Please design the shaft of a 200 W servo motor, 50,000 a year. Zero is the mounting face, and distances run rearward.

- Output: 14 h6, plain, 30 mm out in front, true within 0.02 mm.
- Front bearing: bore 15, from 1 to 10, pressed on from the front.
- Rotor parts: bore 15, a packet from 12 to 50, pressed on from the rear and driven by friction.
- Rear bearing: bore 12, from 56.5 to 64.5. It locates the shaft both ways, with a standard 12 × 1 circlip behind it.
- Encoder hub: a cup with an 8 mm bore, 8.5 deep. It seats on a shoulder at 67 and is drawn on by a central M3 screw that reaches 4 mm in.

The coupling loads it with 245 N sideways at 25 mm in front of the face, 98 N inward and 1.9 N m. Top speed is 4,500 rpm.

Everything is pressed on from one end or the other, so the diameters step down both ways from one collar, 18 mm across and from 10 to 12. It stops the front bearing on one side and the rotor packet on the other. Behind the packet the shaft drops to 14.6 mm, so the rotor parts slide freely up to their seat.

At this volume the stepped blank is cold formed from C45 wire, then finish turned. All seats are ground between centres, which keeps output, journals and encoder stub on one axis. The rear centre is the countersunk mouth of the M3 thread. Undercuts 1 mm wide and 0.2 deep let the wheel run out.

The rotor seat is 0.028 mm over 15. Even 5 MPa of pressure on 16 mm of it, at a friction of 0.1, holds 2.8 N m.

Bending is worst in the undercut at the face, 13.6 mm across: 245 N × 25.5 mm gives 25 MPa, little for C45. The stub is 8 mm long, so the cup meets its shoulder before its floor.

CAD program (FreeCAD, mm):

```python
"""Shaft."""

import math
import FreeCAD as App
import Part
from FreeCAD import Vector

SHAFT_D, SHAFT_OUT = 14, 30
LEAD_IN = 0.4
M3 = 3
M3_CORE = 2.5
FRONT_BEARING = (15, 32, 9, 20.4)  # 6002 ZZ C3
REAR_BEARING = (12, 28, 8, 17.1)  # 6001 ZZ C3
FRONT_BEARING_AT = 1
REAR_BEARING_AT = 56.5
REAR_BEARING_END = REAR_BEARING_AT + REAR_BEARING[2]
CLIP_GROOVE_D = 11.5
CLIP_GROOVE_W = 1.1
ROTOR_AT, ROW_L = 15, 16  # two rows of magnets
ROTOR_END = ROTOR_AT + 2 * ROW_L
ROTOR_BORE_D = 15
BALANCE_T = 3
SEAT_AT, SEAT_END = ROTOR_AT - BALANCE_T, ROTOR_END + BALANCE_T
COLLAR_D, SHANK_D = 18, 14.6
JOURNAL_AT = 0.5
JOURNAL_GRIP, CORE_GRIP, STUB_PLAY = 0.005, 0.028, 0.005  # on the diameter; the journals are k5, drawn at the middle of the band
UNDERCUT_W, UNDERCUT_DEPTH = 1, 0.2  # run-out for the grinding wheel
STUB_D, STUB_AT, STUB_L = 8, 67, 8
STUB_THREAD_L, STUB_DRILL_L = 6, 8
CENTRE_D = 3


def tan(angle):
    return math.tan(math.radians(angle))


def turned(points):
    """The solid of revolution about z of an outline of (radius, z)."""
    section = Part.makePolygon([Vector(r, 0, z) for r, z in points + points[:1]])
    return Part.Face(section).revolve(Vector(0, 0, 0), Vector(0, 0, 1), 360)


def shaft_outline(stock=0.0):
    """The shaft from tip to stub as (radius, z), with so much grinding stock on its seats; z = 0 is the mounting face."""
    c, w, deep = LEAD_IN, UNDERCUT_W, UNDERCUT_DEPTH
    out, front, core = SHAFT_D / 2 + stock, (FRONT_BEARING[0] + JOURNAL_GRIP) / 2 + stock, (ROTOR_BORE_D + CORE_GRIP) / 2 + stock
    rear, stub = (REAR_BEARING[0] + JOURNAL_GRIP) / 2 + stock, (STUB_D - STUB_PLAY) / 2 + stock
    collar_at, end, groove = FRONT_BEARING_AT + FRONT_BEARING[2], STUB_AT + STUB_L, CLIP_GROOVE_D / 2

    def undercut(r, z, way):
        return [(r, z - way * w), (r - stock - deep, z - way * w), (r - stock - deep, z)][::way]

    return [(out - stock - 0.5, -SHAFT_OUT), (out, stock + 0.5 - SHAFT_OUT), *undercut(out, JOURNAL_AT, 1), (out, JOURNAL_AT), (front, FRONT_BEARING_AT),
            *undercut(front, collar_at, 1), (COLLAR_D / 2, collar_at), (COLLAR_D / 2, SEAT_AT), *undercut(core, SEAT_AT, -1),
            (core, SEAT_END), (SHANK_D / 2, SEAT_END + 1), (SHANK_D / 2, REAR_BEARING_AT), *undercut(rear, REAR_BEARING_AT, -1),
            (rear, REAR_BEARING_END), (groove, REAR_BEARING_END), (groove, REAR_BEARING_END + CLIP_GROOVE_W), (rear, REAR_BEARING_END + CLIP_GROOVE_W),
            (rear, STUB_AT - stock - c), (rear - stock - c, STUB_AT), *undercut(stub, STUB_AT, -1), (stub, end - stock - c), (stub - stock - c, end)]


end = STUB_AT + STUB_L
shaft = turned([(0, CENTRE_D / 2 / tan(30) - SHAFT_OUT), (CENTRE_D / 2, -SHAFT_OUT), *shaft_outline(),
                (M3 / 2 + 0.3, end), (M3 / 2, end - 0.3 / tan(30)), (M3 / 2, end - STUB_THREAD_L), (M3_CORE / 2, end - STUB_THREAD_L),
                (M3_CORE / 2, end - STUB_DRILL_L), (0, end - STUB_DRILL_L - M3_CORE / 2 / tan(70))])  # a centre at each end, M3 for the disc hub

result = shaft
Part.show(result)
```
